- Double-acting piston for a 12 mm bore, at up to 8 bar. It also carries the magnet that trips the position switches.
- Datum: rear face.
- A 6 mm rod screws into the front with an M4 stud 6.5 mm long and seats on its shoulder.
- Two polyurethane U-cups, 12 × 8 × 2.7 mm, seal one direction each.
- A ring magnet, 11 × 7 × 3 mm, is glued on flush with the rear face.
- A plastic wear ring, 11.9 × 10 × 4 mm, sits directly in front of the magnet and guides the piston.
- The bore leaves up to 25 mm for the piston's length.
- Load: 90 N at 8 bar. The slide's own stops end the stroke, so the piston strikes nothing.
- 1,000 a year.

At 90 N strength is no issue, so I turn the piston from 6061 aluminium: light, and not magnetic, so it leaves the magnet's field alone.

From the rear the diameters step up. A 6.94 mm spigot takes the magnet and a 9.94 mm seat takes the wear ring. The magnet is wider than the ring's bore, so once glued it also holds the ring and no other fastener is needed.

The head is 11.7 mm across. It has 0.15 mm of clearance a side where the wear ring has 0.05, so plastic touches the bore before metal does. Two 3 mm grooves with 8 mm floors hold the cups, lips outward.

An 8 mm deep M4 thread from the front takes the whole stud and leaves 2 mm of wall under the grooves. Total length is 18 mm.

CAD program (build123d, mm):

```python
"""Piston."""

import math
from build123d import *

PITCH = {2: 0.4, 2.5: 0.45, 3: 0.5, 4: 0.7, 5: 0.8, 8: 1}  # ISO metric; M8 is fine
DRILL_POINT = 140
RUNOUT = 2.5  # pitches of core hole under a blind thread
EDGE = 0.3
CUP_GROOVE_W = 3
PISTON_L = 18
PISTON_D = 11.7
PISTON_GROOVES, PISTON_GROOVE_D = (8.5, 13.5), 8
PISTON_THREAD = 8
MAGNET = (11, 7, 3)  # outside, bore, length
WEAR_RING = (11.9, 10, 4)
GLUE_GAP = 0.06
UP, DOWN = (Align.CENTER, Align.CENTER, Align.MIN), (Align.CENTER, Align.CENTER, Align.MAX)


def core(d):
    return round(d - PITCH[d], 2)


def point_l(d):
    return d / 2 / math.tan(math.radians(DRILL_POINT / 2))


def bore(d, depth, lead=0):
    """A flat-bottomed or through hole at each current place, with a lead-in."""
    Cylinder(d / 2, depth, align=DOWN, mode=Mode.SUBTRACT)
    if lead:
        Cone(d / 2, d / 2 + lead, lead, align=DOWN, mode=Mode.SUBTRACT)


def drill(d, depth, lead=0):
    """A blind hole that ends in the drill's point."""
    bore(d, depth, lead)
    with Locations((0, 0, -depth)):
        Cone(0, d / 2, point_l(d), align=DOWN, mode=Mode.SUBTRACT)


def tap(d, depth):
    """A blind thread with its core hole."""
    drill(core(d), depth + RUNOUT * PITCH[d])
    bore(d, depth)


def end_edges(part, axis):
    """The outer edges of a prism's two ends."""
    ends = part.faces().sort_by(axis)
    return ends[0].outer_wire().edges() + ends[-1].outer_wire().edges()


with BuildPart() as piston:
    Cylinder((MAGNET[1] - GLUE_GAP) / 2, MAGNET[2], align=UP)
    with Locations((0, 0, MAGNET[2])):
        Cylinder((WEAR_RING[1] - GLUE_GAP) / 2, WEAR_RING[2], align=UP)
    with Locations((0, 0, PISTON_L)):
        Cylinder(PISTON_D / 2, PISTON_L - MAGNET[2] - WEAR_RING[2], align=DOWN)
    chamfer(end_edges(piston, Axis.Z), EDGE)
    with BuildSketch(Plane.XZ):
        with Locations(*[(PISTON_GROOVE_D / 2, z) for z in PISTON_GROOVES]):
            Rectangle(PISTON_D, CUP_GROOVE_W, align=Align.MIN)
    revolve(axis=Axis.Z, mode=Mode.SUBTRACT)
    with Locations((0, 0, PISTON_L)):
        tap(4, PISTON_THREAD)

result = piston.part
```
